Each rotor pod of a drone hangs on the end of a tilting shaft, and this plate is the link between shaft and pod. Datum: the shaft's axis, x along the pod, z across it.

The shaft ends in a flange of 34 with a pilot of 19, 2 high, and four M3 threads on a 27 circle, at 45° to x. Power leads come out through its middle.

Two motor mounts, 8 thick, stand on the plate at x ±80, with M3 threads in their edges at z ±14. The motors' bases begin at x ±84, and a fairing leaves 39.2 across. One motor pushes or pulls with up to 62 N, on a line 22.5 from the plate's middle plane.

Two speed controllers, 44 long, sit behind the plate at x ±48 and need cooling air. Four pods an aircraft, 240 plates a year.

All the holes lie in one plane, so this is flat work: 6061 sheet, laser-cut, deburred and anodised black. It measures 168 × 39 mm, up to the motors' bases and just inside the fairing.

A 19.2 mm hole centres it on the pilot and lets the leads through. The plate slips over the pilot and seats on the flange. At 3 mm the sheet is thicker than the pilot is high, so the pilot's end stays 1 mm below the plate's far face. All screw holes are 3.4 mm.

Two windows, 50 × 23 mm with 5 mm corners, open the controllers to the air. They leave two strips 8 mm wide, the weakest section. A motor's 62 N at 22.5 mm bends them with 1,395 N mm. Over 24 mm³ that is 58 MPa, far below the alloy's yield of about 275 MPa, even with no help from the rest of the pod.

The model, in CadQuery:

```python
"""Pod inner plate, drawn flat: y here is the brief's z, across the pod, and the face on z = 0 seats on the flange."""

import math
import cadquery as cq

M3_CLEAR = 3.4
PILOT_D = 19
FLANGE_PCD = 27
POD_X = 84
POD_H = 39
INNER_PLATE = 3
MOUNT_T = 8
MOUNT_SCREW_Z = 14
MOUNT_X = POD_X - MOUNT_T / 2
ESC_X = 48


def polar(r, degrees):
    return r * math.cos(math.radians(degrees)), r * math.sin(math.radians(degrees))


def corners(length, width):
    return [(x * length / 2, y * width / 2) for x in (-1, 1) for y in (-1, 1)]


def bolt_square(circle):
    return [polar(circle / 2, 45 + 90 * k) for k in range(4)]


plate = (
    cq.Workplane("XY")
    .box(2 * POD_X, POD_H, INNER_PLATE, centered=(True, True, False))
    .edges("|Z")
    .fillet(1.5)
    .faces(">Z")
    .workplane(origin=(0, 0, 0))
    .hole(PILOT_D + 0.2)
    .pushPoints(corners(2 * MOUNT_X, 2 * MOUNT_SCREW_Z) + bolt_square(FLANGE_PCD))
    .hole(M3_CLEAR)
)

# cooling air for the controllers
windows = (
    cq.Workplane("XY")
    .rarray(2 * ESC_X, 1, 2, 1)
    .rect(50, 23)
    .extrude(INNER_PLATE)
    .edges("|Z")
    .fillet(5)
)

result = plate.cut(windows)
```
